In this pump an air piston pulls a bellows open through a short rod, about 100 times a minute. We need 600 rods a year.

Start from the drive plate's hub, where the rod begins. The hub has an M8 thread 10 mm deep, and behind it a pocket 12 mm wide and 2 mm deep. At mid-stroke a fixed PEEK bush lies from 12 to 24 mm above the hub. It has a 12 mm bore with an O-ring inside. The piston's lower face is at 35 mm. Travel is 11 mm each way.

The piston is 12 mm thick with an 8.1 mm hole, and is held by a 1.6 mm washer and an M8 nut 6.8 mm high. It goes on last, when everything below it is already enclosed, so the rod can then be held only from above.

Normal pull is about 465 N. If a stroke sensor fails, the piston lands on the bush and the rod takes 4869 N. The air inside is dry; above the piston it may carry acid fumes.

The failed-sensor pull decides the material. The weakest section is the 6.3 mm relief behind the lower thread: 4869 / (π/4 × 6.3²) = 156 MPa. Stainless 304 yields at about 210 MPa, which is a thin margin beside a thread. 17-4PH yields far higher and still resists the fumes.

The rod is turned from bar. Its body is 11.92 mm in diameter, 0.08 mm under the bush's bore, and 35 mm long between two shoulders. Hub and piston are drawn up against these, so nothing has to be set. The plain body stays in the bush over the whole travel.

The lower M8 stud is 11 mm long and passes right through the hub's thread, with its chamfered tip in the pocket. The relief takes up the first 2 mm, so 8 mm of thread engages. The upper thread starts 3 mm below the piston's top face, so the nut clamps before it runs out of thread.

The tip stands 15 mm above the piston. Its last 5 mm has two flats, 5.5 mm across, clear of the nut. A spanner holds the rod there while the nut is tightened.

CAD program (FreeCAD, mm):

```python
"""Piston rod. Drive plate and piston are drawn up to its two shoulders."""

import FreeCAD as App
import Part
from FreeCAD import Vector

M8_D, M8_DRILL = 8, 6.8
EDGE, CHAMFER = 0.5, 1
BASE_T = 12
CAP_H = 36
HEAD_T = 44
CYL_L = 126
STROKE, OVERRUN = 18, 2  # between the sensors; on to each stop
FOLDS = 13
LEAF = 1.5
GAP = 1.5
FLANGE_T = 5
FOLDS_FROM = 7
END_T = 4
RING_T = 4
RIM_T = 6
DRIVE_T = 12
HUB_H = 4
REACH = STROKE / 2 + OVERRUN
FOLD_PITCH = 2 * (LEAF + GAP)
FOLDS_TO = FOLDS_FROM + FOLDS * FOLD_PITCH
NECK_Z = FOLDS_TO + END_T
FLANGE_FLOOR = HEAD_T - FLANGE_T
PISTON_H = 12
ROD_D, ROD_PLAY, ROD_NECK_L, ROD_PROUD, ROD_FLATS, ROD_FLATS_L = 12, 0.08, 2, 15, 5.5, 5
BUSH_FLANGE_T = 2
Z_BASE = CAP_H
Z_HEAD = Z_BASE + BASE_T
Z_CYL = Z_HEAD + HEAD_T
Z_RETURN = Z_CYL + CYL_L
Z_BELLOWS = Z_HEAD + FLANGE_FLOOR
Z_CLAMP = Z_BELLOWS + NECK_Z
Z_DRIVE = Z_CLAMP + RING_T
Z_ROD = Z_DRIVE + DRIVE_T + HUB_H
Z_PISTON = Z_RETURN + BUSH_FLANGE_T + REACH
ROD_L, ROD_STUD = Z_PISTON - Z_ROD, DRIVE_T + HUB_H - RIM_T + CHAMFER
ROD_TIP = ROD_L + PISTON_H + ROD_PROUD


def section(*points):
    """Half section of a round piece, from (diameter, z) points."""
    half = [Vector(d / 2, 0, z) for d, z in points]
    return Part.Face(Part.makePolygon(half + [half[0]]))


rod_d = ROD_D - ROD_PLAY
neck_d = M8_DRILL - EDGE
p = section(
    (0, -ROD_STUD),
    (M8_D - 2 * CHAMFER, -ROD_STUD),
    (M8_D, -ROD_STUD + CHAMFER),
    (M8_D, -ROD_NECK_L),
    (neck_d, -ROD_NECK_L),
    (neck_d, 0),
    (rod_d, 0),
    (rod_d, ROD_L - EDGE),
    (rod_d - 2 * EDGE, ROD_L),
    (M8_D, ROD_L),
    (M8_D, ROD_TIP - CHAMFER),
    (M8_D - 2 * CHAMFER, ROD_TIP),
    (0, ROD_TIP),
).revolve(Vector(0, 0, 0), Vector(0, 0, 1), 360)

# a spanner holds the rod here while the piston's nut is worked
for y in (ROD_FLATS / 2, -ROD_FLATS * 3 / 2):
    corner = Vector(-ROD_FLATS, y, ROD_TIP - ROD_FLATS_L)
    p = p.cut(Part.makeBox(2 * ROD_FLATS, ROD_FLATS, ROD_FLATS_L, corner))

result = p
Part.show(result)
```
